- End plate of a short horizontal feed axis. It shuts the bed and carries the rubber stop for the slide.
- All heights from the bed's underside, widths from its centre line.
- Bed: 100 mm wide, M4 threads in the end face at ±42 mm, 15 mm up.
- Stop: bought bumper, 8 mm across and 3 mm thick, with an M3 stud 5 mm long.
- The slide's end face is 40 mm wide from 31 to 35 mm up, and 68 mm wide above that.
- A load on the slide overhangs the cap at 45 mm.
- Moving mass 1.7 kg at up to 0.5 m/s, motor push up to 120 N.
- Clean hall, 40 needed yearly.

At full speed the slide brings only ½ x 1.7 x 0.5² = 0.21 J, so the small rubber bumper is enough and the cap needs just one M3 thread for it.

I set that thread on the centre line, 33 mm up. The bumper then spans 29 to 37 mm, and three quarters of its height meets the slide's face. The plate ends at 38 mm, just above the bumper and 7 mm below the passing load.

It is 6 mm thick, which holds the whole 5 mm stud. If the motor still pushes with 120 N while the bumper gives 1.5 mm, the rubber takes 0.21 + 0.18 = 0.39 J. That is 260 N on average and 520 N at the peak, or more as the rubber stiffens. Even 1000 N on the bumper would give 1000 x 84/4 = 21000 N mm between the screws, and 100 MPa in the 35 mm of section beside the thread, where 6061-T6 yields at about 276 MPa.

Two countersunk M4 screws hold it flat on the bed. It is milled from 6061-T6 and anodised, its upper corners rounded by 2 mm.

The model, in build123d:

```python
"""Feed end cap, drawn lying on the face that meets the bed: x across the bed, y up from its underside, z (UP in the code) outward."""

from build123d import *

UP = (0, 0, 1)
RIGHT = (1, 0, 0)
AFT = (0, 1, 0)
HANGING = (Align.CENTER, Align.CENTER, Align.MAX)
CLEAR = {3: 3.4, 4: 4.5, 5: 5.5, 6: 6.6}
COUNTERSINK = {4: 9.2}


def grid(xs, ys):
    return [(x, y) for x in xs for y in ys]


def row(count, pitch, middle=0):
    return [middle + (k - (count - 1) / 2) * pitch for k in range(count)]


def at_z(points, z):
    return [(x, y, z) for x, y in points]


AXIS_W = 100
CAP_T = 6
FEED_CAP_H = 38
CAP_HOLES = grid(row(2, 84), [15])
MOTOR_CABLE_D = 8
CAP_BUMPER = (0, 33)
BUMPER_HOLE = 3


def facing(points, way):
    """Places at the points, their z along way."""
    return [Plane(origin=p, x_dir=RIGHT if way[0] == 0 else AFT, z_dir=way).location for p in points]


def bore(points, way, d, depth):
    """Round holes into the face that looks along way."""
    with Locations(*facing(points, way)):
        Cylinder(d / 2, depth, align=HANGING, mode=Mode.SUBTRACT)


def countersink(points, way, m, through):
    bore(points, way, CLEAR[m], through)
    with Locations(*facing(points, way)):
        Cone(CLEAR[m] / 2, COUNTERSINK[m] / 2, (COUNTERSINK[m] - CLEAR[m]) / 2, align=HANGING, mode=Mode.SUBTRACT)


def field(xs, ys, r=0, mode=Mode.ADD):
    """A rectangle of a sketch between two xs and two ys, its corners rounded by r."""
    with Locations((sum(xs) / 2, sum(ys) / 2)):
        if r:
            RectangleRounded(xs[1] - xs[0], ys[1] - ys[0], r, mode=mode)
        else:
            Rectangle(xs[1] - xs[0], ys[1] - ys[0], mode=mode)


def span(size, middle=0):
    return middle - size / 2, middle + size / 2


height = FEED_CAP_H
stop = CAP_BUMPER
stop_thread = BUMPER_HOLE
cables = ()

with BuildPart() as cap:
    with BuildSketch() as outline:
        field(span(AXIS_W), (0, height))
        fillet(outline.vertices().group_by(Axis.Y)[-1], 2)
    extrude(amount=CAP_T)
    countersink(at_z(CAP_HOLES, CAP_T), UP, 4, CAP_T)
    bore(at_z([stop], CAP_T), UP, stop_thread, CAP_T)
    if cables:
        bore(at_z(cables, CAP_T), UP, MOTOR_CABLE_D + 1, CAP_T)

result = cap.part
```
